- Closes the electrical bay at the end of a driverless vehicle; comes off to reach the fuses. Heights are from the floor, widths from the middle.
- Opening: from the chassis plating at 315 mm up to a cover at 553 mm. The neighbouring hoods end at 229 mm to each side.
- Behind it: two upright steel strips with M5 threads at 216 mm to each side, at 335, 420 and 528 mm. Flush with them, a steel rail runs across under the cover, from 543 to 553 mm.
- Controls: three, for 22.5 mm holes, at 510 mm height, in the middle and 55 mm to each side. Collars 30 mm.
- A plug recess, 110 mm wide with 28 mm corners, reaches up to 345 mm and must stay open.
- Load: a hand pressing a button.
- Demand: 80 a year.

Only a hand presses on it, and strips behind both edges hold it. A flat sheet of 2 mm DC01 is enough, painted, with no folded rim. That keeps it to one laser cut.

It measures 454 x 234 mm. This leaves a 2 mm seam to each hood, to the plating below and to the cover above. A sheet 236 mm high would fill the opening up to 553 mm and stand hard against the cover, and the screw holes let the door drop by only 0.25 mm. With its upper edge at 551 mm, it lifts off without touching the paint around it.

Six holes of 5.5 mm take the M5 screws, three to a side. The three control holes sit near the top, 18 mm under the upper screws' line and 33 mm under the rail, which backs the sheet against a push. Their collars stand 25 mm apart, enough for a gloved finger.

At the lower edge a notch, 110 mm wide and 28 mm high, leaves the plug recess open, so charging doesn't need the door off. The controls stay on the door when it is removed.

CAD program (CadQuery, mm):

```python
"""End door."""

import cadquery as cq

BODY_TOP = 555
WAIST = 315
SEAM = 2
SKIN = 2
COVER = 2
FRAME_TOP = BODY_TOP - COVER
END_SEAM, END_SCREW = 228, 12  # between a corner hood and the end door; the screws stand to each side of it
RECESS_W = 110
RECESS_Z = (230, 345)
BUTTON_X, BUTTON_Z, BUTTON_HOLE = 55, 510, 22.5
RAIL = 50
RAIL_Z = FRAME_TOP - RAIL / 2
HOOD_FRONT_Z = (420, RAIL_Z)
END_SCREW_Z = (335, *HOOD_FRONT_Z)
FREE = {3: 3.4, 4: 4.5, 5: 5.5, 6: 6.6, 8: 9, 10: 11, 12: 13.5, 14: 15.5, 16: 17.5, 20: 22}  # ISO 273, medium
SIDES = (-1, 1)


def rounded_plate(size, radius, centre):
    return cq.Workplane("XY").center(*centre).rect(*size).extrude(SKIN).edges("|Z").fillet(radius)


def recess_opening():
    return rounded_plate((RECESS_W, RECESS_Z[1] - RECESS_Z[0]), 28, (0, sum(RECESS_Z) / 2))


def side_panel(width):
    return rounded_plate((width, FRAME_TOP - WAIST - 2 * SEAM), 3, (0, (FRAME_TOP + WAIST) / 2))  # one seam over the plating, one under the cover


END_DOOR_SCREWS = [(s * (END_SEAM - END_SCREW), z) for s in SIDES for z in END_SCREW_Z]


def make_end_door():
    """Opens the bay of an electrical panel, with its fuses, while the hoods beside it stay on.
    Drawn lying flat: y is the height from the floor, and z points outward from the strips' face."""
    return (
        side_panel(2 * END_SEAM - SEAM)
        .cut(recess_opening())
        .faces(">Z").workplane(origin=(0, 0, SKIN))
        .pushPoints([(x, BUTTON_Z) for x in (-BUTTON_X, 0, BUTTON_X)])
        .hole(BUTTON_HOLE)
        .faces(">Z").workplane(origin=(0, 0, SKIN))
        .pushPoints(END_DOOR_SCREWS)
        .hole(FREE[5])
    )


result = make_end_door()
```
